In six of a stator's twelve slots, the two coils belong to different phases. A barrier must stand between them before the winding is cast in resin.

**Where it goes** (radii from the motor axis, lengths from the front face of the 95 mm iron stack)
- It stands in the slot's middle plane, and is slid in from the rear.
- The slot's floor lies at 48.6 mm and its roof at 73.0 mm.
- The coil spools reach from 14.5 mm ahead of the stack to 14.5 mm behind it. In front, the wire's end turns reach 17.7 mm. The spools' cheeks leave a gap of 0.7 mm at the narrowest place.
- A circuit board closes the rear at 109.5 mm.
- The resin ends 19.5 mm ahead of the stack and must cover the barrier.

**Duty**
- Up to 283 V between coils, at up to 130 °C.
- 72,000 pieces a year.

A barrier that slides through a 0.7 mm gap must be thin but stiff enough to push 127 mm deep. Polyester film 0.25 mm thick does both, and its electric strength is far above 283 V.

The piece is a plain rectangle, 127.5 x 22.35 mm, die cut from sheet. It has no wrong way round.

In length it runs from the circuit board to 18 mm ahead of the stack. That is just past the foremost end turns, and still 1.5 mm inside the resin. In height it runs from 50.15 to 72.5 mm. It thus passes the full depth of both coils and stays 0.5 mm short of the slot's roof, so it does not buckle against the iron.

CAD program (build123d, mm):

```python
"""Phase separator, drawn flat. X is the radius from the motor axis; Y runs to the rear, with the stack's front face at Y = 42."""

from build123d import *

SHEET_T = 0.5
SHEETS = 190
STACK_AT = 42
STACK = SHEET_T * SHEETS
STACK_END = STACK_AT + STACK
TOOTH_FOOT = 50.2
FORMER_PLAY = 0.05
CHEEK_H = 14.5
SEPARATOR_T = 0.25
RING_AT = STACK_END + CHEEK_H
FRONT_RESIN = (149, 99, 19.5)
RESIN_ROOM = 145.6
RESIN_COVER = 1.5


def patch(x0, x1, y0, y1, z=0):
    with BuildSketch(Plane.XY.offset(z)) as sketch:
        with Locations(((x0 + x1) / 2, (y0 + y1) / 2)):
            Rectangle(abs(x1 - x0), abs(y1 - y0))
    return sketch.sketch


SEPARATOR_FROM, SEPARATOR_TO = TOOTH_FOOT - FORMER_PLAY, RESIN_ROOM / 2
SEPARATOR_AT = STACK_AT - FRONT_RESIN[2] + RESIN_COVER

with BuildPart() as film:
    extrude(patch(SEPARATOR_FROM, SEPARATOR_TO - 0.3, SEPARATOR_AT, RING_AT), amount=SEPARATOR_T)

result = film.part
```
